- This is the deck of a small quadcopter. It closes the clamp over four 5 mm arms and carries the electronics and tail.
- Datum: midpoint of the four motors, x sideways, y aft, in mm.
- Eight M3 screws come from below and must find their thread here: (±25.8, −40), (±25.8, 2), (±15.25, −39.25), (±15.25, −8.75). The last four go on upward to hold the circuit boards.
- M3 screws pass through to the camera cage at (±14.8, −50.5) and to 5 mm posts at (±14.4, 4.3) and (±12.6, 54.2).
- A video transmitter, 33.5 square and giving off up to 6 W, is centred at (0, 26). Its M2 screws stand on a 25.5 square and enter from below.
- The board centred at (0, −24) also needs air from below.
- Each arm loads the clamp's edge with up to 1.5 N m.
- Build rate: 1,000 a year.

Eight screws need a thread in a thin sheet, and laminate holds no thread worth trusting. So I rout the plate from 2.5 mm phenolic laminate with eight 4.2 mm holes for knurled M3 press nuts. The nuts go in from above, so that tightening a screw from below pulls them harder into their seats.

The front half follows the arms out to about x = 33, to support them as far as possible. Behind the clamp the plate narrows to about 32 mm and runs back to y = 58.3, under the transmitter and the rear posts.

Holes for the posts and cage are 3.3 mm, and those for the transmitter 2.3 mm, all plain clearance. Two eight-sided windows let air through, 16 × 18 mm under the boards and 16 × 20 mm under the transmitter. Every inside corner is wide enough for a 2 mm cutter.

CAD program (CadQuery, mm):

```python
"""Middle plate."""

import math
import cadquery as cq

PLATE_T = 2.5
M2_CLEAR = 2.3
M3_CLEAR = 3.3
PRESS_NUT_HOLE = 4.2
STACK_Y, STACK_PITCH = -24, 30.5  # standard 30.5 mm flight stack
STACK_HOLES = [(STACK_PITCH / 2, STACK_Y + s * STACK_PITCH / 2) for s in (-1, 1)]
ARM_HOLES = [(25.8, -40), (25.8, 2)]
MID_POST, REAR_POST = (14.4, 4.3), (12.6, 54.2)
CAGE_X = 14.8
CAGE_LEG = (CAGE_X, -50.5)
VTX_Y, VTX_PITCH = 26, 25.5  # standard 25.5 mm video transmitter pattern
VTX_HOLES = [(VTX_PITCH / 2, VTX_Y + s * VTX_PITCH / 2) for s in (-1, 1)]
CLAMP_EDGE = [(21.5, -50.3, 8), (28.6, -48.4, 1), (33.2, -37.3, 1), (23, -30.5, 4), (23, -17.5, 5), (33.5, 0.2, 1), (23.8, 8.8, 3)]
MID_EDGE = [(17, -54.5, 1), *CLAMP_EDGE, (20, 10.5, 4), (16.3, 18, 8), (15.8, 39.5, 3), (17.6, 43.5, 2), (16.8, 56, 3), (14, 58.3, 2)]
STACK_VENT = [(2, -33, 1.5), (8, -27, 1.5), (8, -21, 1.5), (2, -15, 1.5)]
VTX_VENT = [(4, 16, 1.5), (8, 20, 1.5), (8, 32, 1.5), (4, 36, 1.5)]


def rounded(corners):
    """A polygon whose corners (x, y, radius) are filleted."""
    points = [cq.Vector(x, y) for x, y, _ in corners]
    outline = cq.Workplane("XY")
    for k, (p, (_, _, radius)) in enumerate(zip(points, corners)):
        back = (points[k - 1] - p).normalized()
        ahead = (points[(k + 1) % len(points)] - p).normalized()
        half = back.getAngle(ahead) / 2
        leg = radius / math.tan(half)
        start, end = p + back * leg, p + ahead * leg
        middle = p + (back + ahead).normalized() * (radius / math.sin(half) - radius)
        outline = outline.lineTo(start.x, start.y) if k else outline.moveTo(start.x, start.y)
        outline = outline.threePointArc((middle.x, middle.y), (end.x, end.y))
    return outline.close()


def both(half):
    """The left half's points, followed by their mirror images."""
    return [*half, *[(-p[0], *p[1:]) for p in reversed(half) if p[0]]]


def plate(edge, thickness, windows, holes):
    part = rounded(both(edge)).extrude(thickness)
    for window in windows:
        part = part.cut(rounded(window).extrude(thickness))
    for diameter, places in holes.items():
        part = part.faces(">Z").workplane(origin=(0, 0, 0)).pushPoints(both(places)).hole(diameter)
    return part


holes = {PRESS_NUT_HOLE: STACK_HOLES + ARM_HOLES, M3_CLEAR: [MID_POST, REAR_POST, CAGE_LEG], M2_CLEAR: VTX_HOLES}

result = plate(MID_EDGE, PLATE_T, [both(STACK_VENT), both(VTX_VENT)], holes)
```
